- Holds the idler of a timing belt and lets the fitter tension it.
- Datum: the idler's axis in its rest place; z from the mounting wall; "behind" is away from the motor.
- Idler: 19 wide from z 3, flanges 26 across, two bearings of 5 mm bore, a 0.3 mm shim at each end. It turns on a 5 x 26 dowel pin.
- Wall: M4 threads 10.5 either side of the middle, 21.75 behind.
- An M4 tension screw comes from behind at z 12.
- Adjustment: 3 mm back, 0.5 mm forward.
- Room: a block stands 30.5 behind the axis; a carriage passes at z 28, and the side of its guide block 16 from the middle. In the X drive a buffer also ends 29 behind the axis: 9 across near its tip, with a 1 mm chamfer, centred at z 30 and 4 from the middle.
- Belt pull on the idler: 70 N at rest, 210 N at a hard start, centred at z 12.5.
- 900 a year.

An idler held at one end would tilt under 210 N and lead the belt into a flange, so the pin sits in two jaws. The gap is 19.6 mm, exactly idler and shims. The lower jaw is 2.7 mm thick; beside the 5 mm hole it keeps 7 x 2.7 = 19 mm², and half the pull gives under 6 MPa.

The web begins 14 mm behind the axis, 1 mm clear of the flanges. It ends at 27 mm, so that drawing the fork back 3 mm still leaves 0.5 mm to the block. The web's top rear edge has a 2 mm chamfer for the buffer of the X drive: a square edge would strike it after 2.5 mm, 0.5 mm short of the full draw. The chamfer leaves 1 mm to the buffer at full draw. The tension screw's thread runs through all 13 mm of the web, only 0.5 mm off the belt's line of pull, so tensioning hardly tips the fork.

Two ears, 5.5 mm thick, have slots of 3.5 mm travel for the locking screws. The top is at 26 mm, 2 mm under the carriage. It is milled from 6061 in three steps: underside, top with the pin hole and the chamfer, then the gap.

The part in build123d (millimetres):

```python
"""Idler fork."""

import math
from build123d import *

FRONT = (0, -1, 0)
UP = (0, 0, 1)
SIDES = (-1, 1)
PITCH = {2: 0.4, 3: 0.5, 4: 0.7, 5: 0.8, 6: 1, 8: 1.25}
CORE = {3: 2.5, 4: 3.3, 5: 4.2, 6: 5, 8: 6.8}
CLEAR = {2: 2.4, 3: 3.4, 4: 4.5, 5: 5.5, 6: 6.6, 8: 9}
LEAD_IN = 0.5
PIN_D = 5
PIN_TIGHT = 0.02
DRILL_POINT = 0.3  # height of a drill's point over its diameter
REAM_UP_TO = 12  # larger seats are bored
PULLEY_W = 19
PULLEY_Z = 3
SHIM_T = 0.3
JAW_TOP = 26
FORK_W, FORK_EARS, FORK_BODY, FORK_EAR_T = 12, 31, (-27, -14), 5.5
FORK_DRAW, FORK_SLACK = 3, 0.5  # its slots let it move so far from the motor, and toward it
FORK_CHAMFER = 2  # on the top rear edge, which clears the X drive's buffer at full draw
FORK_SLOTS = [(s * 10.5, sum(FORK_BODY) / 2) for s in SIDES]
TENSION_Z = 12
HOLE_TABLE = []  # every hole of the piece being built, for the machinist


def facing(at, way, across=None):
    """A place whose z axis points the given way."""
    return Location(Plane(origin=at, x_dir=across, z_dir=way))


def spun(profile):
    return Solid.revolve(Face(Wire.make_polygon([(r, 0, z) for r, z in profile])), 360, Axis.Z)


def sink_holes(points, way, profile, **sizes):
    """Cuts a hole of this half profile (radius, depth) at each point of a face that looks the given way."""
    with Locations(*[facing(p, way) for p in points]):
        add(spun([(0, 0), *((r, -depth) for r, depth in profile)]), mode=Mode.SUBTRACT)
    HOLE_TABLE.extend(dict(at=tuple(p), way=tuple(way), outer=2 * profile[0][0], **sizes) for p in points)


def tapped(points, way, m, thread, through=False):
    """A blind thread is drilled three pitches deeper."""
    depth = thread if through else thread + 3 * PITCH[m]
    bottom = [(0, depth)] if through else [(CORE[m] / 2, thread), (CORE[m] / 2, depth), (0, depth + DRILL_POINT * CORE[m])]
    sink_holes(points, way, [(m / 2, 0), (m / 2, thread), *bottom], kind="tapped", d=CORE[m], depth=depth, through=through, m=m, thread=thread)


def bored(points, way, d, depth, through=False):
    """A reamed or bored seat with a lead-in. A blind reamed one ends in the drill's point."""
    point = 0 if through or d > REAM_UP_TO else DRILL_POINT * d
    sink_holes(points, way, [(d / 2 + LEAD_IN, 0), (d / 2, LEAD_IN), (d / 2, depth), (0, depth + point)], kind="bored", d=d, depth=depth, through=through)


def block(x, y, z, mode=Mode.ADD):
    """A box between two values on each axis."""
    with Locations((min(x), min(y), min(z))):
        Box(abs(x[1] - x[0]), abs(y[1] - y[0]), abs(z[1] - z[0]), align=Align.MIN, mode=mode)


def span(size, middle=0):
    return (middle - size / 2, middle + size / 2)


def area(u, v, radius=0, mode=Mode.ADD):
    """A rectangle of a sketch between two values on each axis."""
    with Locations((sum(u) / 2, sum(v) / 2)):
        w, h = abs(u[1] - u[0]), abs(v[1] - v[0])
        RectangleRounded(w, h, radius, mode=mode) if radius else Rectangle(w, h, mode=mode)


def corners(sketch, points):
    return [min(sketch.vertices(), key=lambda v: math.dist((v.X, v.Y), p)) for p in points]


with BuildPart() as fork:
    with BuildSketch() as plan:
        area(span(FORK_EARS), FORK_BODY, 2)
        area(span(FORK_W), (FORK_BODY[0], 0))
        Circle(FORK_W / 2)
        with Locations(*FORK_SLOTS):
            SlotCenterToCenter(FORK_DRAW + FORK_SLACK, CLEAR[4], rotation=90, mode=Mode.SUBTRACT)
        fillet(corners(plan, [(s * FORK_W / 2, FORK_BODY[1]) for s in SIDES]), 3)
    extrude(amount=FORK_EAR_T)
    with BuildSketch():
        area(span(FORK_W), (FORK_BODY[0], 0))
        Circle(FORK_W / 2)
    extrude(amount=JAW_TOP)
    chamfer(fork.edges().filter_by(Axis.X).sort_by(Axis.Z)[-1], FORK_CHAMFER)
    block(span(FORK_EARS), (FORK_BODY[1], FORK_W), span(PULLEY_W + 2 * SHIM_T, PULLEY_Z + PULLEY_W / 2), Mode.SUBTRACT)
    bored([(0, 0, JAW_TOP)], UP, PIN_D - PIN_TIGHT, JAW_TOP, True)
    tapped([(0, FORK_BODY[0], TENSION_Z)], FRONT, 4, FORK_BODY[1] - FORK_BODY[0], True)

result = fork.part
```
